An aluminium boom sticks out at shin height from a robot's stand, and its open end needs closing so that nobody is cut by the sawn edge and no foam crumbs get in.

The boom is an octagonal tube, 80 mm across flats outside with a 6 mm wall. Measured from its end, the bottom face has a 9 mm hole at 25 mm, which is free to use. Cables run elsewhere, so the first 130 mm inside the tube are empty. The closure may stand out up to 10 mm past the tube's end.

It carries nothing but kicks and the odd tug, and it must come off with one hand tool. Indoors, 100 a year.

At 100 a year a moulding tool doesn't pay, so the cap is milled from acetal plate. Acetal cuts cleanly, has no sharp feel and won't scratch the boom.

A 5 mm octagonal lid, 80 mm across flats, covers the sawn edge, flush with the tube to within 0.3 mm. Behind it a plug, 67.4 mm across flats, goes 37 mm into the 68 mm opening. The 0.3 mm of air on each side lets it slide in by hand, and its corners are rounded by 2 mm to stay clear of the tube's inner corners.

The plug is long enough to pass the hole at 25 mm. There it has one M8 thread, 21 mm deep, for a screw put in from below, where the head is out of sight. The depth makes up for the soft plastic. Only one side needs tapping. Tightening the screw draws the plug down on to the tube's bottom wall, so the lid ends up 0.3 mm low and leaves that much of the sawn edge bare along the top. The tube's outer edge must therefore be filed to a 0.5 mm chamfer before the cap goes on.

The part in CadQuery (millimetres):

```python
"""Boom cap. z = 0 is the tube's end, z runs into the tube, and -x points down."""

import math
import cadquery as cq

BOOM_FLATS = 80
BOOM_WALL = 6
BOOM_CAP_PLAY = 0.3

SCREW_D, SCREW_LENGTH, PITCH = 8, 25, 1.25
SCREW_Z = 25


def polar(r, angle):
    return r * math.cos(math.radians(angle)), r * math.sin(math.radians(angle))


def polygon(flats, sides):
    return [polar(flats / 2 / math.cos(math.pi / sides), (k + 0.5) * 360 / sides + 90) for k in range(sides)]


grip = BOOM_WALL + BOOM_CAP_PLAY  # what the screw passes before the thread
plate = cq.Workplane("XY", origin=(0, 0, -5)).polyline(polygon(BOOM_FLATS, 8)).close().extrude(5)
plug = cq.Workplane("XY").polyline(polygon(BOOM_FLATS - 2 * grip, 8)).close().extrude(37).edges("|Z").fillet(2)

# from below
depth = math.ceil(SCREW_LENGTH - grip + 1.5 * PITCH)
deep = depth + 2 * PITCH
core = (SCREW_D - PITCH) / 2
tapped = (
    cq.Workplane("XZ", origin=(-BOOM_FLATS / 2 + grip, 0, SCREW_Z))
    .polyline([
        (0, 0),
        (0, SCREW_D / 2),
        (depth, SCREW_D / 2),
        (depth, core),
        (deep, core),
        (deep + core * math.tan(math.radians(20)), 0),
    ])
    .close()
    .revolve(360, (0, 0, 0), (1, 0, 0))
)

result = plate.union(plug).cut(tapped)
```
